As the vacuum robot's upper arm swings, by up to 116°, steel bands turn the forearm back twice as far. Please design the large wheel for these bands. It is fixed to the central shaft, and the arm moves round it.

The shaft is 19 mm in diameter. Its end has two M4 threads, 12 deep, 5 mm either side of the axis. Heights are from that end. Two stainless bands, 4 mm wide and 0.1 mm thick, lie one above the other from 0 to 8 mm, wound opposite ways. Each ends in a tab with one M2 screw. Their elbow wheel measures 53.0 mm.

The arm's pocket is 112 mm across. Screw heads on its floor reach up to -3 mm, and its cover lies at +14 mm. The drive's peak torque is 9 N m.

Inside is nitrogen or vacuum down to 0.1 mbar: no thread lock, no trapped gas. Annual quantity: 20.

The ratio of 2 has to hold on the middle of the bands' thickness, so the diameter is 2 x (53.0 + 0.1) - 0.1 = 106.1 mm. The wheel is turned from 6061 and left bare, with 3 mm to the pocket's wall. Bending round it stresses a band by 193 000 x 0.1 / 106.2 = 182 MPa.

A register 2 mm deep, bored 19.03 mm, centres it on the shaft. Two M4 screws go through a 4 mm web at the bottom of a wide recess. On a solid wheel with its top at 12 mm their heads would reach 16 mm and strike the cover.

The rim is 10 mm thick. The M2 threads for the bands' ends go 7 mm into it, on opposite sides and each at the height of its own band. These holes are blind, and so are the shaft's, so all four screws are bought vented, with a hole along their axis.

At peak torque a band pulls with about 9000 / 53.1 = 170 N. On an M2 core of 1.79 mm², less a 0.5 mm vent, that is 107 MPa of shear.

The screws alone wouldn't hold the peak torque on the shaft. Two vented M4 screws of A2-70 clamp the wheel with about 2500 N each, and at a friction of 0.2 that holds 2 x 2500 x 0.2 x 5 = 5000 N mm, or 5 N m of the 9. Beyond that it would slip by up to 0.25 mm in its 4.5 mm holes, which is 2.9°, and the forearm would turn twice as far. So two 4 mm dowel pins, 5 mm either side of the axis and square to the screws, bear the torque. Each takes 9000 / 10 = 900 N, or 56 MPa on the 4 mm web. They are 12 mm long and pressed 8 mm into the shaft, and the web's holes are reamed to slide over them. A flat along each pin lets the gas out.

The shaft's designer is asked for the two holes that these pins need, 4 mm wide and 8 mm deep, reamed for a press fit. The shaft's other end is held in the drive's turret by two M4 screws in the same way. It bears the same torque, and needs two such pins as well, or the shaft slips there with the wheel. That asks for two more holes in the shaft, and for two from the turret's designer, reamed through its web.

The model, in CadQuery:

```python
"""Vacuum shoulder pulley."""

import math
import cadquery as cq

CLEAR = {3: 3.4, 4: 4.5, 5: 5.5, 6: 6.6, 8: 9, 10: 11, 12: 13.5}  # clearance holes
TEETH = (68, 34, 17)
BELT_PITCH = 5
HUB_D = round(TEETH[1] * BELT_PITCH / math.pi - 1.14, 1)
AXLE_SCREWS = ((-5, 0), (5, 0))
AXLE_PINS, PIN_D = ((0, -5), (0, 5)), 4  # dowel pins, pressed into the shaft: they bear the torque that the screws' friction can't
PILOT, PILOT_PLAY = 2, 0.03  # depth and play of the registers that keep motors, shafts, arm and pulley on one axis
BAND_W = 8
UPPER_BAND_Z = 16
STEEL_BANDS, BAND_SCREW = (0.1, 0.05), 2  # the vacuum robot's upper and fore bands: a 530th of their smaller pulleys
BAND_SHOULDER_D = 2 * HUB_D + STEEL_BANDS[0]
MOTOR_BORE = 20


def turned(*profile):
    """Revolves a profile of (diameter, z) about z."""
    points = [(d / 2, z) for d, z in profile]
    return cq.Workplane("XZ").polyline(points).close().revolve(360, (0, 0, 0), (0, 1, 0))


def band_anchors(d, z, lower=1):
    """Two bands lie one above the other from z, wound opposite ways; each is screwed on by its end. 'lower' is the side of the lower one's screw."""
    holes = cq.Workplane("YZ")
    for side, share in ((lower, 0.25), (-lower, 0.75)):
        hole = (
            cq.Workplane("YZ", origin=(side * (d / 2 - 7), 0, z + share * BAND_W))
            .circle(BAND_SCREW / 2)
            .extrude(side * 7)
        )
        holes = holes.add(hole)
    return holes.combine()


def register(d, face, way):
    """The profile of a recess for a spigot of diameter d, from its floor on 'face' to its lead-in."""
    return [(d + PILOT_PLAY, face), (d + PILOT_PLAY, face + way * (PILOT - 0.3)), (d + PILOT_PLAY + 0.6, face + way * PILOT)]


def shoulder_wheel(d, rim):
    wheel = turned((0, 0), *register(MOTOR_BORE - 1, 0, -1), (d, -PILOT), (d, 12), (d - 2 * rim, 12), (d - 2 * rim, 4), (0, 4))
    screws = cq.Workplane("XY").pushPoints(AXLE_SCREWS).circle(CLEAR[4] / 2).extrude(4)
    return wheel.cut(screws)


def make_vacuum_shoulder_pulley():
    wheel = shoulder_wheel(BAND_SHOULDER_D, 10)
    pins = cq.Workplane("XY").pushPoints(AXLE_PINS).circle(PIN_D / 2).extrude(4)  # reamed
    return wheel.cut(pins).cut(band_anchors(BAND_SHOULDER_D, UPPER_BAND_Z - PULLEY_Z))


PULLEY_Z = 16  # the shoulder pulley above the arm's underside

result = make_vacuum_shoulder_pulley()
```
